A gear in a robot's wrist pushes its ball bearing backward, and the nearest thing that can hold that bearing is a flange some way behind it. The gap has to be bridged. Distances run backward from the bearing's rear face.

- Bearing: 35 × 62 × 14 mm. Only its outer ring, from about 54 mm outward, stands still.
- Its 62 mm seat ends level with its rear face. Behind that the casting has a 66 mm bore.
- The flange's pilot ends 32 mm back, with a flat face from 44 to 70 mm in diameter.
- A 25 mm shaft turns in the middle.
- Thrust: about 270 N at peak.
- Clean oil; one in each robot, 2,000 a year.

A plain ring does this, as long as it touches only the bearing's outer ring. Its bore is 56 mm, which clears everything that turns.

The body is 65 mm outside, so the 66 mm bore centres it within 0.5 mm. The front 4 mm is turned down to 61 mm, and a short cone joins the two. Without that step the ring would catch on the edge of the 62 mm seat if the bearing sat any deeper.

The length is 31.85 ± 0.05 mm, just short of the 32 mm from bearing to pilot, so the flange keeps the bearing from backing out. A full 32 mm would leave no play, and a ring that came out slightly long would hold the flange off the casting. The bearing can move back 0.1 to 0.2 mm, and up to 0.12 mm more if it is a narrow one, before the ring stops it.

That counts on a true gap. The casting's designer is therefore asked to hold the shoulder in front of the bearing to 50 ± 0.05 mm from the casting's rear face, and the flange's designer to hold the pilot's height to 4 ± 0.05 mm. At worst the two take 0.1 mm from the gap, and the longest ring still just fits; at best they add 0.1 mm to the play.

Strength hardly matters: 270 N on the narrow front face is 0.6 MPa. S235 tube is therefore enough. It is turned in one chucking and parted off, and it needs only oil against rust.

The part in FreeCAD (millimetres):

```python
"""Bearing spacer."""

import FreeCAD as App
import Part
from FreeCAD import Vector

BEARINGS = {"6004": (20, 42, 12), "6005": (25, 47, 12), "6006": (30, 55, 13), "6007": (35, 62, 14), "6202": (15, 35, 11), "6205": (25, 52, 15), "6813": (65, 85, 10), "6910": (50, 72, 12)}


BODY_REAR = -308
A5_CROSS = -230
BEVEL_BACK = 28


def spin(points):
    """Revolves a profile (radius, height) about the Z axis."""
    corners = [Vector(r, 0, z) for r, z in points]
    face = Part.Face(Part.makePolygon(corners + corners[:1]))
    return face.revolve(Vector(0, 0, 0), Vector(0, 0, 1), 360)


FEED_SEAT = A5_CROSS - BEVEL_BACK - BEARINGS["6007"][2]
BEARING_RIM = (28, 30.5)
SPACER_PLAY = 0.15  # the length is held to 0.05 either way, so that the ring can't hold the flange off the casting
SPACER_LENGTH = FEED_SEAT - BODY_REAR - 4 - SPACER_PLAY  # from the bearing's rear face to the flange's pilot, less the play
SPACER_PROFILE = [(BEARING_RIM[0], 0), (BEARING_RIM[1], 0), (BEARING_RIM[1], 4), (32.5, 6), (32.5, SPACER_LENGTH), (BEARING_RIM[0], SPACER_LENGTH)]


result = spin(SPACER_PROFILE)
Part.show(result)
```
